- The pin through which an air cylinder swings a saw head, up to 380 times an hour.
- Datum: middle of the cylinder's spherical eye, whose ball has a 16 mm bore and is 21 mm wide.
- Front lever: 10 mm plate, its rear face 80 mm in front of the datum, with a round seat 16 mm wide and 7 mm deep. The stud belongs to this lever for good.
- Rear lever: from 48 to 63 mm behind the datum, with a 16 mm hole; it must come off.
- A loose sleeve fills the space between ball and rear lever.
- Load: 1,180 N across the pin at the datum.
- 20 a year, indoors.

Since the stud never leaves the front lever, I weld it there, and that asks for mild steel. A 6 mm spigot in the lever's seat centres it before welding, and the 25 mm body gives the weld a broad shoulder.

The body ends at the ball. From there a 16 mm seat runs through ball, sleeve and rear lever to an M12 thread. One nut clamps them all against the shoulder, and undoing it frees the rear lever.

Taken as resting on both levers, the pin sees about 35 N m at the undercut beside the shoulder, where it is 14.4 mm thick. That gives about 120 MPa, about half the yield of S235. As the load repeats, a 0.8 mm radius blends the undercut into the shoulder, and another rounds its far corner. The undercut is 0.8 mm deep as well, so that the ball reaches the shoulder: in one of 0.3 mm the radius would stand 0.5 mm above the 16 mm seat, and the edge of the ball's bore would meet it 0.17 mm too soon. The stud is turned from bar.

The model, in CadQuery:

```python
"""Lever stud."""

import cadquery as cq

SLIP = 0.02
UNDERCUT_W = 3
BENDING_R = 0.8  # blends the undercut into the shoulder, where the stud is bent, and rounds its far corner
UNDERCUT_DEPTH = BENDING_R  # so the blend ends level with the seat, and the ball reaches the shoulder
LEVER_Y = 1060
PLATE_T = 10
STUD_D = 25
STUD_SPIGOT = 6
BALL_BORE = 16
BALL_W = 21
REAR_Y = 1198
REAR_LEVER_T = 15
FEED_Y = 1150


def eye_stud(start, root, plate_y, rear_t):
    """A stud from a front plate through one of the feed cylinder's eyes. Its nut clamps ball, spacer and rear plate."""
    end = REAR_Y + rear_t - FEED_Y
    lead, shoulders = 1.2, 0.3
    front = plate_y + PLATE_T - FEED_Y
    seat = -BALL_W / 2
    thread = end - 1
    tip = end + 16
    root_r, stud_r, ball_r, thread_r = root / 2, STUD_D / 2, (BALL_BORE - SLIP) / 2, 12 / 2
    ball_floor = ball_r - UNDERCUT_DEPTH
    thread_floor = thread_r - 1.3

    return (
        cq.Workplane("YZ")
        .moveTo(start, 0)
        .lineTo(start, root_r - lead)
        .lineTo(start + lead, root_r)
        .lineTo(front, root_r)
        .lineTo(front, stud_r - shoulders)
        .lineTo(front + shoulders, stud_r)
        .lineTo(seat - shoulders, stud_r)
        .lineTo(seat, stud_r - shoulders)
        .lineTo(seat, ball_floor + BENDING_R)
        .tangentArcPoint((BENDING_R, -BENDING_R))
        .lineTo(seat + UNDERCUT_W, ball_floor)
        .tangentArcPoint((BENDING_R, BENDING_R))
        .lineTo(thread - shoulders, ball_r)
        .lineTo(thread, ball_r - shoulders)
        .lineTo(thread, thread_floor)
        .lineTo(thread + UNDERCUT_W, thread_floor)
        .lineTo(thread + UNDERCUT_W, thread_r)
        .lineTo(tip - lead, thread_r)
        .lineTo(tip, thread_r - lead)
        .lineTo(tip, 0)
        .close()
        .revolve(360, (0, 0, 0), (1, 0, 0))
    )


stud = eye_stud(LEVER_Y + PLATE_T - STUD_SPIGOT - FEED_Y, 15.95, LEVER_Y, REAR_LEVER_T)

result = stud
```
